This part is the fixed track between two rows of crossed rollers under an air cylinder. Datum: its rear end, on the centre line, level with the roller centres; x forward, z up.

- Rollers: 4 mm diameter, 3.8 long, tilted 45° in turn, centres at y ±12.5. Their strips travel between x 22.2 and 98.8.
- Cylinder above: seat 24.00 wide as anodised (cut to 24.03) at z 6.5, 1 mm deep, from x -3 to 88.5. M6 screws come down at x 41.5 and 81.5, reaching z -1.5; a 3 mm dowel at x 27 reaches 5 mm below the seat.
- M5 bolts with 8.5 mm heads must pass upward at x 12 and 67.
- A 2.5 mm plate closes each end, on two M3 screws 11 apart at z 0.5. The moving tool face comes back to x 104 at home, and up to 1 mm further as the end bumper gives, so everything must end before x 103.
- Moving table floor: z -5.5.
- Load: 74 N·m of pitching at the end stops, up to 1,040 N on one roller.
- 3,000 a year.

Line contact at 1,040 N decides the material. The groove face touches a roller over 2.55 mm, which gives about 2,700 MPa, so the rail is O1 tool steel, milled from flat bar, hardened and ground.

Seat and table floor are 12 mm apart; a height of 11 leaves 1 mm of running room. The width of 23.95 slips into the seat. Length is 100, which leaves the strips 1.2 mm before the front end plate.

Each side has a right-angled groove with a 0.5 mm round run-out at its root for the grinding wheel. Its ends flare over 2 mm so that the rollers enter without catching an edge.

The M6 holes are threaded through, and the screws engage 8 mm. The bolt holes are 9.5 mm for the 8.5 mm heads and leave 4.9 mm to the groove roots. The dowel hole is 3.2 mm: it only places the rail lengthwise, while the seat aligns it.

The model, in build123d:

```python
"""Rail. Origin on the rear end, level with the rollers."""

import math
from build123d import *

STROKE = 40
LEAD = 0.3  # chamfer at mouths and ends
FIT = 0.05  # play of a slip fit, taken off the shaft or added to the hole
PITCH = {3: 0.5, 4: 0.7, 5: 0.8, 6: 1}  # ISO coarse threads
MOUNT_X = (15, 70)
RAIL_SCREW_X = (44.5, 84.5)
RAIL_SCREW_M = 6
TABLE_X = 134
FLOOR = 10
PLATE_T = 13
TOOL_GAP = 1.5  # from the rail's stopper to the tool face at home; the end bumper gives 1 at most
TRACK_Y, TRACK_Z = 12.5, 14.5  # the rollers' centres
ROLLER_D = 4
VEE = ROLLER_D / math.sqrt(2)  # from a roller's centre to the root of its groove
VEE_RELIEF_R = 0.5  # round run-out for the grinding wheel
VEE_LEAD_L = 2  # each end of a raceway flares over this length
RAIL_L, RAIL_W, RAIL_H, RAIL_BOLT_D = 100, 24, 11, 9.5
RAIL_PIN_X, RAIL_PIN_D = 30, 3.2  # a dowel in the body's seat places the rail lengthwise
STOPPER_T = 2.5
STOPPER_M = 3
STOPPER_THREAD, STOPPER_DRILL = 6.5, 7.3
RAIL_STOPPER_Z = 15
RAIL_STOPPER_PITCH = 11
RAIL_X = TABLE_X - STROKE + PLATE_T - TOOL_GAP - STOPPER_T - RAIL_L
DOWN = (Align.CENTER, Align.CENTER, Align.MAX)
DRILL_POINT = 140


def facing(normal, points):
    """Places on a face that looks along normal."""
    return Locations(*[Plane(point, z_dir=normal) for point in points])


def point_length(d):
    return d / 2 / math.tan(math.radians(DRILL_POINT / 2))


def plain_hole(d, depth, lead=LEAD):
    CounterSinkHole(d / 2, d / 2 + lead, depth, counter_sink_angle=90)


def drilled_hole(d, depth):
    """A blind hole that ends in the drill's point."""
    Cylinder(d / 2, depth, align=DOWN, mode=Mode.SUBTRACT)
    with Locations((0, 0, -depth)):
        Cone(0, d / 2, point_length(d), align=DOWN, mode=Mode.SUBTRACT)


def tapped_hole(m, thread, drill, lead=LEAD):
    plain_hole(m, thread, lead)
    drilled_hole(m - PITCH[m], drill)


def vee_groove(y, way):
    """Cuts a raceway, with its run-out, into a section. The rollers' centres lie at y; way points into the metal."""
    with Locations((y, 0)):
        Rectangle(ROLLER_D, ROLLER_D, rotation=45, mode=Mode.SUBTRACT)
    with Locations((y + way * (VEE - VEE_RELIEF_R), 0)):
        Circle(VEE_RELIEF_R, mode=Mode.SUBTRACT)


def vee_leads(y, x0, x1):
    """Flares both ends of the raceway whose rollers lie at y."""
    for x, way in ((x0, 1), (x1, -1)):
        mouth = []
        for depth, size in ((0, ROLLER_D + 2 * LEAD), (VEE_LEAD_L, ROLLER_D)):
            with BuildSketch(Plane.YZ.offset(x + way * depth), mode=Mode.PRIVATE) as square:
                with Locations((y, 0)):
                    Rectangle(size, size, rotation=45)
            mouth.append(square.sketch)
        loft(mouth, ruled=True, mode=Mode.SUBTRACT)


low = FLOOR - TRACK_Z
with BuildPart() as rail:
    with BuildSketch(Plane.YZ) as section:
        with Locations((0, low + RAIL_H / 2)):
            Rectangle(RAIL_W - FIT, RAIL_H)
        chamfer(section.vertices(), LEAD)
        for side in (-1, 1):
            vee_groove(side * TRACK_Y, -side)
    extrude(amount=RAIL_L)
    for side in (-1, 1):
        vee_leads(side * TRACK_Y, 0, RAIL_L)
    with Locations((RAIL_PIN_X - RAIL_X, 0, low + RAIL_H)):
        plain_hole(RAIL_PIN_D, RAIL_H)
    with Locations(*[(x - RAIL_X, 0, low + RAIL_H) for x in RAIL_SCREW_X]):
        plain_hole(RAIL_SCREW_M, RAIL_H)
    with Locations(*[(x - RAIL_X, 0, low + RAIL_H) for x in MOUNT_X]):
        plain_hole(RAIL_BOLT_D, RAIL_H)  # room for the heads of M5 mounting bolts
    for x, way in ((0, -1), (RAIL_L, 1)):
        with facing((way, 0, 0), [(x, s * RAIL_STOPPER_PITCH / 2, RAIL_STOPPER_Z - TRACK_Z) for s in (-1, 1)]):
            tapped_hole(STOPPER_M, STOPPER_THREAD, STOPPER_DRILL)

result = rail.part
```
